Guests take their dishes from this tray, which a serving robot holds in both hands. Datum: the middle of the underside, y to the rear, in mm.

It lies on two level steel bearers, at x = 181 to 228 on each side and 238 long. They have 5.5 holes at (±219, ±107) for your fixings. Screw heads up to 3.5 high stand up from them at (±190, 107) and (±190, −38).

Two half bands of stainless steel, 0.91 thick and 25 high, will be bonded round the sides with a 0.6 elastic layer. Their upper edge should not be open to fingers. A loose rubber mat covers the floor.

It carries 10 kg of dishes, and a guest may lean on a corner with 150 N. Inside it should offer at least 440 x 290, with a rim that keeps dishes on. Staff take it off and wash it at 60 °C. 600 a year.

Ribs, bosses and a lip in one washable piece call for injection moulding, and 600 a year carries a simple two-plate mould. ABS stands 60 °C.

The tray is 500 x 342 x 33 mm, with about 490 x 332 mm inside and a rim 18 mm above the floor. The 3 mm lip overhangs the sides by 1.6 mm. Bond and band take up 1.51 mm of that, so the steel ends just behind the lip. The mould parts under the lip.

The floor is 3 mm thick, on ribs 2 mm thick and 12 mm deep; thinner ribs than floor keep sink marks small. Three ribs cross each way over the front screw on each hand, where a leaning guest loads the tray most. Notches 4 mm deep clear the screw heads.

There are four bosses over the bearers' holes. The front two take M4 inserts from below, so the floor stays closed there; the rear two have moulded through holes for bolts. The ribs have 0.5 degrees of draft and the inner walls 1.5 degrees.

The part in CadQuery (millimetres):

```python
"""Tray. Two screws from below in front and two through the floor behind free it for washing, and the bearers stay on the hands."""

import math

import cadquery as cq

TRAY_W = 500
TRAY_D = 342
TRAY_H = 33
TRAY_R = 16
TRAY_Y = -267
TRAY_LIP, TRAY_LIP_H, TRAY_RIM, TRAY_FLOOR_Z, TRAY_FLOOR = 1.6, 3, 4.8, 12, 3
TRAY_RIB, TRAY_RIB_PITCH, TRAY_RIB_X, TRAY_RIB_DRAFT, TRAY_NOTCH = 2, 6.5, 62, 0.5, 4
TRAY_BOSS_D = 10
TRAY_BOSS_X = 219
INSERT_D = 5
HAND_SCREW_Y = WRIST_Y, PALM_Y = -160, -305
M4 = 4.5
TUBE_X = 190
HAND_SCREW_AT = [(s * TUBE_X, y - TRAY_Y) for s in (1, -1) for y in HAND_SCREW_Y]
TRAY_BOSS_AT = [(s * TRAY_BOSS_X, k * (WRIST_Y - TRAY_Y)) for s in (1, -1) for k in (-1, 1)]
FRONT_BOSS_AT, REAR_BOSS_AT = TRAY_BOSS_AT[::2], TRAY_BOSS_AT[1::2]
TRAY_PARTING = TRAY_H - TRAY_LIP_H


def tray_outline(z, inset):
    outline = cq.Sketch().rect(TRAY_W - 2 * inset, TRAY_D - 2 * inset).vertices().fillet(TRAY_R - inset)
    return cq.Workplane("XY", origin=(0, 0, z)).placeSketch(outline)


def tray_rib(w, d, x, y):
    root = cq.Face.makePlane(d, w, cq.Vector(x, y, TRAY_FLOOR_Z), cq.Vector(0, 0, 1)).outerWire()
    narrowing = TRAY_FLOOR_Z * math.tan(math.radians(TRAY_RIB_DRAFT))
    foot = root.offset2D(-narrowing, "intersection")[0].moved(cq.Location((0, 0, -TRAY_FLOOR_Z)))
    return cq.Solid.makeLoft([root, foot])


def tray_ribs(body, across, along):
    """Ribs under the floor, at those y and at those x."""
    for (w, d), places in (
        ((TRAY_W - 5, TRAY_RIB), [(0, y) for y in across]),
        ((TRAY_RIB, TRAY_D - 5), [(s * x, 0) for s in (-1, 1) for x in along]),
    ):
        body = body.union(cq.Workplane("XY").newObject([tray_rib(w, d, x, y) for x, y in places]))
    return body


tray = (
    tray_outline(TRAY_PARTING, TRAY_LIP).extrude(-TRAY_PARTING, taper=0.7)
    .union(tray_outline(TRAY_PARTING, 0).extrude(TRAY_LIP_H))
    .cut(tray_outline(TRAY_H, TRAY_RIM - 0.5).extrude(TRAY_FLOOR_Z + TRAY_FLOOR - TRAY_H, taper=1.5))
    .cut(tray_outline(0, TRAY_RIM - 0.4).extrude(TRAY_FLOOR_Z, taper=1.5))
)

# three ribs cross over each palm, for a hand of 150 N on a corner; the middle ones are notched for the screws' heads
rear, front = (y - TRAY_Y for y in HAND_SCREW_Y)
tray = tray_ribs(tray, (rear, -rear, front), (TRAY_RIB_X, TUBE_X))
notches = (
    cq.Workplane("XY")
    .pushPoints(HAND_SCREW_AT)
    .rect(2 * TRAY_RIB_PITCH, 2 * TRAY_RIB_PITCH)
    .extrude(TRAY_NOTCH, taper=2)
)
tray = tray.cut(notches)
tray = tray_ribs(tray, *[(middle - TRAY_RIB_PITCH, middle + TRAY_RIB_PITCH) for middle in (front, TUBE_X)])

bosses = (
    cq.Workplane("XY", origin=(0, 0, TRAY_FLOOR_Z))
    .pushPoints(TRAY_BOSS_AT)
    .circle(TRAY_BOSS_D / 2)
    .extrude(-TRAY_FLOOR_Z, taper=1)
)
tray = tray.union(bosses)

for z, r in ((TRAY_FLOOR_Z, 0.75), (TRAY_FLOOR_Z + TRAY_FLOOR, 1)):
    tray = (
        tray.edges()
        .filter(lambda e: abs(e.BoundingBox().zmax - z) + e.BoundingBox().zlen < 0.01)
        .fillet(r)
    )

insert_holes = (
    cq.Workplane("XY")
    .pushPoints(FRONT_BOSS_AT)
    .circle(INSERT_D / 2)
    .extrude(TRAY_FLOOR_Z, taper=TRAY_RIB_DRAFT)
)
screw_holes = (
    cq.Workplane("XY")
    .pushPoints(REAR_BOSS_AT)
    .circle(M4 / 2)
    .extrude(TRAY_FLOOR_Z + TRAY_FLOOR, taper=TRAY_RIB_DRAFT)
)

result = tray.cut(insert_holes).cut(screw_holes)
```
